Wet smears on the undersides of glass slides are dried by air from a small fan, which this part must lead to them.

- Datum: the centre of the fan's front face; x along the slides' travel, y forward, z up.
- Fan: 50 x 50 mm, 47 mm bore, corner holes 40 mm apart. Its 3.5 mm tapping screws are driven from the front.
- Slides pass at z 58, at 32 mm a minute. The smear lies from y 62 to y 98.
- The rear rail occupies y 51 to 55 and z 53 to 58. The rails end at x 7, and slides drop beyond.
- A turning screw, 32 mm across, runs along x at y 30, z 61.
- A drawer starts at y 30, with its rim at z 25, and slides out forward.
- A partition stands at x -30.
- 18 to 30 °C, splashes of stain.
- 400 a year.

Air has to climb behind the drawer, cross above its rim, pass below the turning screw and come up under the rail. Rim and screw are 20 mm apart. The duct is 16.5 mm high there, 1.75 mm above the rim, and turns up at 37° toward the smear, 1.35 mm from the screw.

That double bend, joined to a cone over the fan, would need mould cores that can't be drawn out. At 400 a year it is printed in PA12, with 1.5 mm walls. The 46 mm inlet and the open mouth let loose powder out.

As drawn, the part misses its main need. The cone's bore runs out through its front end, at y 20, and leaves a hole 29 mm across. That is 660 mm² against the mouth's 297 mm², so most of the air blows at the drawer's back instead of the smear. The bore must stop at y 18.5, which leaves a 1.5 mm wall across the end.

The mouth is 22 x 13.5 mm inside. At 32 mm a minute, each point of a smear spends 22/32 of a minute, or 41 s, passing it. Only the last 4 mm of a slide's 25 mm width get less, down to 18/32 of a minute, or 34 s, as the slide tips off when its middle passes the rails' end. Whether that dries the smear is to be tested. The duct covers one upper corner of the fan, so the 2.5 mm flange has two screw holes on the other diagonal, where a driver reaches them.

The part in CadQuery (millimetres):

```python
"""Dryer nozzle. The brief's datum lies at x 187, y 204, z 62 here; the axes point the same way."""

import math

import cadquery as cq

BULK_Y = 182
BULK_T = 12
BULK_FACE = BULK_Y + BULK_T
CLEAR = {2.9: 3.4, 3: 3.4, 3.5: 4, 4: 4.5, 4.2: 4.8}
FAN_AT, FAN_SIZE, FAN_T, FAN_HOLES, FAN_BORE = (187, 62), 50, 10, 40, 46
FAN_SCREWS = [(FAN_AT[0] + u, FAN_AT[1] + u) for u in (-FAN_HOLES / 2, FAN_HOLES / 2)]  # reached through the drawer's opening
NOZZLE_X, NOZZLE_H, NOZZLE_WALL, NOZZLE_FLANGE = (162, 187), 16.5, 1.5, 2.5
NOZZLE_PATH = [(214.5, 58), (214.5, 97), (242, 97), (258, 109)]
BEND_R = 12


def cone(inset):
    """The funnel from the fan's bore, narrowing along +y."""
    return cq.Workplane(
        obj=cq.Solid.makeCone(
            FAN_BORE / 2 + NOZZLE_WALL - inset,
            16 - inset,
            20 - inset,
            pnt=cq.Vector(FAN_AT[0], BULK_FACE + FAN_T, FAN_AT[1]),
            dir=cq.Vector(0, 1, 0),
        )
    )


def duct(inset):
    """The flat duct: up, over and out along NOZZLE_PATH."""
    (y0, z0), (_, z1), (y2, _), (y3, z3) = NOZZLE_PATH
    h = NOZZLE_H / 2 - inset
    slope = math.atan2(z3 - z1, y3 - y2)
    c, s = math.cos(slope), math.sin(slope)
    t = BEND_R * math.tan(slope / 2)
    ya, za = y2 + t * c, z1 + t * s  # where the second bend ends
    return (
        cq.Workplane("YZ", origin=(NOZZLE_X[0] + inset, 0, 0))
        .moveTo(y0 - h, z0 + inset)
        .lineTo(y0 - h, z1 - BEND_R)
        .tangentArcPoint((y0 + BEND_R, z1 + h), relative=False)
        .lineTo(y2 - t, z1 + h)
        .tangentArcPoint((ya - h * s, za + h * c), relative=False)
        .lineTo(y3 - h * s, z3 + h * c)
        .lineTo(y3 + h * s, z3 - h * c)
        .lineTo(ya + h * s, za - h * c)
        .tangentArcPoint((y2 - t, z1 - h), relative=False)
        .lineTo(y0 + BEND_R, z1 - h)
        .tangentArcPoint((y0 + h, z1 - BEND_R), relative=False)
        .lineTo(y0 + h, z0 + inset)
        .close()
        .extrude(NOZZLE_X[1] - NOZZLE_X[0] - 2 * inset)
    )


face = cq.Workplane("XZ", origin=(0, BULK_FACE + FAN_T, 0))
flange = (
    face.center(*FAN_AT)
    .rect(FAN_SIZE, FAN_SIZE)
    .extrude(-NOZZLE_FLANGE)
    .edges("|Y")
    .fillet(4)
    .copyWorkplane(face)
    .pushPoints(FAN_SCREWS)
    .circle(CLEAR[3.5] / 2)
    .cutBlind(-NOZZLE_FLANGE)
)

result = (
    flange.union(cone(0))
    .union(duct(0))
    .cut(cone(NOZZLE_WALL))
    .cut(duct(NOZZLE_WALL))
)
```
